In a boring head, an M10×0.5 steel screw moves the tool slide through this nut. From the screw's axis, the slide's flat underside lies 18.1 mm above, and an M6 countersunk screw comes down from it, 2.5 mm off the nut's middle towards the dial end, reaching 7.3 mm into the nut. The nut runs in a channel 20 mm wide, with its floor 9 mm below the axis and 4.5 mm corner radii; the channel is 48.5 mm long, and its ends must stop the nut after 28.5 mm of travel. Drag is 300 N, but a forced key can press the nut against a stop with 7 kN. The thread must run without play, and the fitter must be able to restore that after wear. The yearly number is 2,000.

Bronze CuAl10 runs well against a steel screw, and the block is milled from square bar. Travel and channel fix its length at 20 mm. It is 19.6 mm wide, and its 5 mm corners clear the channel's 4.5 mm radii, so the flat ends do the stopping.

To remove play, a 2.5 mm slit cuts down from the top past the thread and frees a leaf 4 mm thick, joined only at the foot. An M4 screw through the leaf bears across the slit and spreads it. The leaf's top is 1 mm lower, so it never touches the slide. The slit is cut last, after tapping.

The solid part keeps 13 mm of thread, or 26 turns. At 7 kN the flanks carry 7,000 / (26 × π × 9.7 × 0.27) = 33 MPa. At the far stop the leaf meets the wall first; test that.

The M6 hole sits in the solid part. The screw needs 7.3 mm of thread and finds 8 mm, over a core 10.5 mm deep. The core is drawn with a flat bottom, but the point of a 118° drill adds 1.5 mm, which leaves 1.1 mm to the main thread. From a 12 mm core the point would break into that thread by 0.4 mm.

The part in FreeCAD (millimetres):

```python
"""Drive nut."""

import FreeCAD as App
import Part
from FreeCAD import Vector

BREAK = 0.5
PITCH = {3: 0.5, 4: 0.7, 6: 1, 8: 1.25, 10: 0.5, 12: 1.75, 16: 2, 25: 1}
CORE = {3: 2.5, 4: 3.3, 6: 5, 8: 6.8, 10: 9.5, 12: 10.2, 16: 14, 25: 24}  # tap drills
RUN_OUT = 2.5  # pitches of core hole under a blind thread; the drill's point goes deeper
BODY_H = 54
WAY_H = 11
SCREW_Z = 25
TONGUE_H = WAY_H - 0.1
LEAD_M = 10
NUT_L, NUT_W, NUT_R, NUT_FOOT = 20, 19.6, 5, 8
NUT_TOP = BODY_H - TONGUE_H - SCREW_Z
NUT_SCREW_M = 6
NUT_SCREW_X = 2.5
NUT_SCREW_DEPTH = 8  # keeps the drill's point clear of the main thread
NUT_SLIT_X, NUT_SLIT_W, NUT_SLIT_Z, LEAF_DROP = -3.5, 2.5, -6, 1  # the slit frees a threaded leaf
ADJUST_M = 4
ADJUST_Z = 12


def blind_thread(shape, size, depth, point, direction):
    thread = Part.makeCylinder(size / 2, depth, point, direction)
    core = Part.makeCylinder(CORE[size] / 2, depth + RUN_OUT * PITCH[size], point, direction)
    return shape.cut(thread).cut(core)


def seat(shape, diameter, depth, point, direction):
    """A bore with a chamfered mouth."""
    bore = Part.makeCylinder(diameter / 2, depth, point, direction)
    mouth = Part.makeCone(diameter / 2 + BREAK, diameter / 2, BREAK, point, direction)
    return shape.cut(bore).cut(mouth)


nut = Part.makeBox(NUT_L, NUT_W, NUT_FOOT + NUT_TOP, Vector(-NUT_L / 2, -NUT_W / 2, -NUT_FOOT))
# The upright edges are the only ones longer than the nut
nut = nut.makeFillet(NUT_R, [e for e in nut.Edges if e.Length > NUT_L + 1])

# The leaf, which stands clear of the slide
for width, z in ((NUT_SLIT_W, NUT_SLIT_Z), (NUT_L, NUT_TOP - LEAF_DROP)):
    nut = nut.cut(Part.makeBox(width, NUT_W, NUT_TOP - z, Vector(NUT_SLIT_X - width, -NUT_W / 2, z)))

# The adjusting screw's hole runs through the leaf and ends within the slit
nut = nut.cut(
    Part.makeCylinder(
        ADJUST_M / 2,
        NUT_L / 2 + NUT_SLIT_X - NUT_SLIT_W / 2,
        Vector(-NUT_L / 2, 0, ADJUST_Z),
        Vector(1, 0, 0),
    )
)
nut = seat(nut, LEAD_M, NUT_L, Vector(NUT_L / 2, 0, 0), Vector(-1, 0, 0))
nut = blind_thread(nut, NUT_SCREW_M, NUT_SCREW_DEPTH, Vector(NUT_SCREW_X, 0, NUT_TOP), Vector(0, 0, -1))

result = nut.removeSplitter()
Part.show(result)
```
